This ring lies between a microscope's right coarse-focus knob and the gear carrier that the knob drives. It must let the knob slip before the gears are hurt. Heights run along the knob's axis, from the small end of the carrier's cone outward, away from the microscope's arm.

- Carrier: stainless steel, with an outside cone 34 mm across at height 0, widening at 30° to the axis up to 3.2. The carrier ends at 4.
- Spring washers, 15.2 mm bore and 22 mm outside, push the ring toward the carrier with 70 N and rub on it.
- A fixed neck, 15 mm across, passes through the middle.
- Knob: plastic, with a bore that narrows from 42.12 mm at height −1.5 to 42 mm at 4. It must turn with the ring. The fine knob's spring washer pushes it back toward the arm with 7 N, against the washers above.
- Slip between 0.2 and 0.4 N m, repeatedly, lightly greased.
- 2,000 a year.

The ring has to grip by friction and still let go, so I turn it in brass, which runs well on the stainless carrier. An inside cone matches the carrier's 30°. With a friction coefficient of 0.12 and a mean radius of 17.9 mm it slips at (70 − 7) × 0.12 × 17.9 / sin 30° = 271 N mm. The washers' rubbing adds about 78 N mm at the knob, which is still in range.

The floor is 1.3 mm thick and stays 0.2 mm short of the carrier's end face. All the force that is left, 70 − 7 = 63 N, therefore goes through the cone. The same floor gives the washers a flat face to rub on. Its 15.2 mm bore clears the fixed neck.

Outside, the ring has a straight knurl of 0.8 mm pitch over its whole 5.5 mm height. It measures 42.1 mm over the crests and is pressed into the knob. The bore's draft lets it start freely and leaves it 0.1 mm tight at height 4. A plain ring would hold by friction alone. The knob's wall, about 2 mm of ABS, squeezes it with some 140 N, which at a friction coefficient of 0.2 holds 140 × 0.2 × 21 = 588 N mm. Once the plastic has relaxed by half, 294 N mm is left, 55 short of the 271 + 78 = 349 N mm that the knob must pass on. The knurl's crests alone don't cure that. There are 164, each 0.04 mm wide and tight over some 4.6 mm, so the 140 N spreads over 30 mm². That is about 5 N/mm², and ABS yields only at some 40. The grooves are therefore coated with two-part epoxy just before pressing. It has to carry only 349 / 21 = 17 N, on some 700 mm² of bore. The knob goes on from outside and wipes the surplus toward the arm, away from the cone. The thinnest rim, under the grooves at the cone's wide end, is still about 1.4 mm.

CAD program (FreeCAD, mm):

```python
"""Clutch ring. The brief's height 0 is at z = 35."""

import math
import FreeCAD as App
import Part
from FreeCAD import Vector


def tan(degrees):
    return math.tan(math.radians(degrees))


COARSE_Y = (33.5, 56)
COARSE_SEAT = 42
CARRIER_Y = (35, 39)
CLUTCH_D = 34


def clutch_radius(y):
    return CLUTCH_D / 2 + (y - CARRIER_Y[0]) * tan(30)


floor = CARRIER_Y[0] - 0.2
z, top = COARSE_Y[0], CARRIER_Y[1]
outside = (COARSE_SEAT + 0.1) / 2
bore = 15.2 / 2
edge = 0.3

# Square corners on the two end faces are broken.
points = [
    Vector(bore + edge, 0, z),
    Vector(outside - edge, 0, z),
    Vector(outside, 0, z + edge),
    Vector(outside, 0, top - edge),
    Vector(outside - edge, 0, top),
    Vector(clutch_radius(top), 0, top),
    Vector(clutch_radius(floor), 0, floor),
    Vector(bore, 0, floor),
    Vector(bore, 0, z + edge),
]
profile = Part.Face(Part.makePolygon(points + points[:1]))

ring = profile.revolve(Vector(0, 0, 0), Vector(0, 0, 1), 360)

# Straight knurl of 0.8 mm pitch; epoxy in its grooves turns the ring with the knob.
# Its 90 degree grooves leave narrow crests at the full outside diameter.
grooves = 164
radii = (outside + 0.02, outside - 0.38)
star = []
for k in range(2 * grooves):
    angle = math.pi * k / grooves
    star.append(Vector(radii[k % 2] * math.cos(angle), radii[k % 2] * math.sin(angle), z - 1))
knurl = Part.Face(Part.makePolygon(star + star[:1])).extrude(Vector(0, 0, top - z + 2))

result = ring.common(knurl).Solids[0]
Part.show(result)
```
